Both ends of a folding knife's blade travel are set by this pin, 20,000 a year. It stands between a rear steel plate, 1.2 mm thick with a 3.28 mm hole, and a front aluminium plate with a socket 3.3 mm across and 1.3 mm deep. The plates must be held 4.16 mm apart, because a shorter distance would pinch the blade. The blade is 2.7 mm thick and runs midway, 0.73 mm from each plate, between two 0.7 mm washers with 0.06 mm of end play in all; its round stop seats have a 2.5 mm radius. Its tang sweeps past 2.8 mm from the pin's axis. The rear plate ends 3.4 mm from that axis. Cutting brings 550 N sideways, shared by both plates. An M2 screw clamps each end. Rain and sweat reach it.

The distance between the shoulders matters most, so the pin is turned, with both shoulders cut from one zero and held to ± 0.025 mm. Brass C360 cuts fast and does not rust. It is strong enough: each spigot takes 275 N on 5.3 mm² round its tapped hole, or 52 MPa.

The body is 5 mm across to fill the blade's seats, and the tang passes it with 0.3 mm to spare. The spigots are 3.27 mm, with 0.01 mm of play in the steel plate, so the blade's open position hardly shifts. They are 1.1 mm long, shorter than either hole is deep, and have 0.15 mm lead chamfers.

A foot 6.5 mm across and 0.4 mm thick spreads the clamping on the thin rear plate. It just fits inside that plate's edge and leaves 0.33 mm under the passing tang. The M2 thread runs right through, in one tapping.

The model, in FreeCAD:

```python
"""Stop pin."""

import FreeCAD as App
import Part
from FreeCAD import Vector

washer_t = 0.7
end_play = 0.06
stop_d = 5
foot_d = 6.5
foot_t = 0.4
socket_d = 3.3
spigot_l = 1.1
spigot_lead = 0.15
stop_play = 0.03
screw_d = 2
blade_t = 2.7
gap = blade_t + 2 * washer_t + end_play
pin_l = gap + 2 * spigot_l

spigot = Part.makeCylinder((socket_d - stop_play) / 2, pin_l, Vector(0, 0, -pin_l / 2))
rims = [e for e in spigot.Edges if isinstance(e.Curve, Part.Circle)]
spigot = spigot.makeChamfer(spigot_lead, rims)
stop = Part.makeCylinder(stop_d / 2, gap, Vector(0, 0, -gap / 2))
foot = Part.makeCylinder(foot_d / 2, foot_t, Vector(0, 0, -gap / 2))

hole = Part.makeCylinder(screw_d / 2, pin_l + 2, Vector(0, 0, -pin_l / 2 - 1))  # tapped M2
pin = spigot.multiFuse([stop, foot]).cut(hole).removeSplitter()

result = pin
Part.show(result)
```
